The stem carries a nut's push and pull to a valve disc inside a bellows, moving 10 mm without turning. With the valve shut, and heights from the disc's hub, it meets these parts: the hub, 14 mm across, with an M8 thread 14 mm deep; a bush of 12 mm bore and 10 mm length whose 16 mm flange faces down at 24.9 mm and must stop the stem after its travel; a 5.01 × 30 mm hardened cross pin at 38.3 mm, which keeps it from turning; and a brass nut, M12 × 1.75 left hand, threaded from 54.3 to 80.8 mm, with a 13 mm counterbore 2.5 mm deep below the thread. The bellows leaves a 21 mm bore. Forced against a stop, the nut loads the stem with 3.5 kN and about 3 N m. It runs greased, in air at up to 80 °C. Make 1,200 a year.

Force and guidance shape this part. It is turned from 16 mm bright bar in 304 stainless, which is left at full size as the shank. The shank ends at 14.9 mm, 10 mm below the bush's flange, so its shoulder is the upper stop.

Above it the guide is 11.96 mm across, which gives 0.04 mm of play in the bush. It ends at 43.3 mm; fully raised, it enters the nut's counterbore and stops about 1 mm short of the thread.

The pin's hole is reamed to 4.99 mm for a light press and countersunk to 6.5 mm at its entry. It leaves about 54 mm², so 3.5 kN gives 65 MPa at the weakest section above the stop.

The left-hand M12 thread runs to 66.5 mm and has 11 mm of full thread in the nut when shut. Both threads end in reliefs, 9.5 mm and 6.2 mm across, so the M8 stud's shoulder can seat on the hub.

The model, in CadQuery:

```python
"""Stem."""

import cadquery as cq

BODY_TOP = 84
SEAT_Z = 30
PLATE_SUNK = 2
NIP = 0.3  # the bonnet stands this far off the body, so that the screws always clamp the top plate
THREAD_D = 12
STROKE = 10
BREAK = 0.5
LEAD_IN = 1
GUIDE_D = 12
GUIDE_PLAY = 0.04
BUSH_FLANGE_T = 1
PIN_D = 5
PIN_AT = 5
PIN_HOLE, PIN_MOUTH = PIN_D - 0.01, 6.5  # reamed and countersunk for a light press
HUB_TOP = 21
STUD_D = 8
STUD_L = 12
LIP_T = 0.5
LIP_GAP = 1.1
CUFF_L = 1
LIP_H = LIP_GAP + LIP_T
PLATE_SPIGOT_L = 2.5
PLATE_LOW = -PLATE_SPIGOT_L - LIP_H - CUFF_L
STEM_L, SHANK_D, PIN_LAND = 66.5, 16, 5  # the shank's upper end is the stop; the guide runs on above the pin
STEM_RELIEF_D, STEM_RELIEF_W, STUD_RELIEF_D, STUD_RELIEF_W = 9.5, 3.15, 6.2, 2
PLATE_Z = BODY_TOP - PLATE_SUNK
BONNET_Z = BODY_TOP + NIP
BUSH_Z = PLATE_Z + PLATE_LOW - BUSH_FLANGE_T
STEM_Z = SEAT_Z + HUB_TOP
STOP_AT = BUSH_Z - STROKE - STEM_Z
PIN_Z = BONNET_Z + PIN_AT
GUIDE_END = PIN_Z + PIN_LAND - STEM_Z

guide = GUIDE_D - GUIDE_PLAY
profile = [
    (0, -STUD_L),
    (STUD_D / 2 - LEAD_IN, -STUD_L),
    (STUD_D / 2, -STUD_L + LEAD_IN),
    (STUD_D / 2, -STUD_RELIEF_W),
    (STUD_RELIEF_D / 2, -STUD_RELIEF_W),
    (STUD_RELIEF_D / 2, 0),
    (SHANK_D / 2, 0),
    (SHANK_D / 2, STOP_AT),
    (guide / 2, STOP_AT),
    (guide / 2, GUIDE_END - BREAK),
    (guide / 2 - BREAK, GUIDE_END),
    (STEM_RELIEF_D / 2, GUIDE_END),
    (STEM_RELIEF_D / 2, GUIDE_END + STEM_RELIEF_W),
    (THREAD_D / 2, GUIDE_END + STEM_RELIEF_W),
    (THREAD_D / 2, STEM_L - LEAD_IN),
    (THREAD_D / 2 - LEAD_IN, STEM_L),
    (0, STEM_L),
]
stem = (
    cq.Workplane("XZ")
    .polyline(profile)
    .close()
    .revolve(360, (0, 0), (0, 1))
    .copyWorkplane(cq.Workplane("ZX", origin=(0, guide / 2, PIN_Z - STEM_Z)))
    .pushPoints([(0, 0)])
    .cskHole(PIN_HOLE, PIN_MOUTH, 90, depth=GUIDE_D)
)

result = stem
```
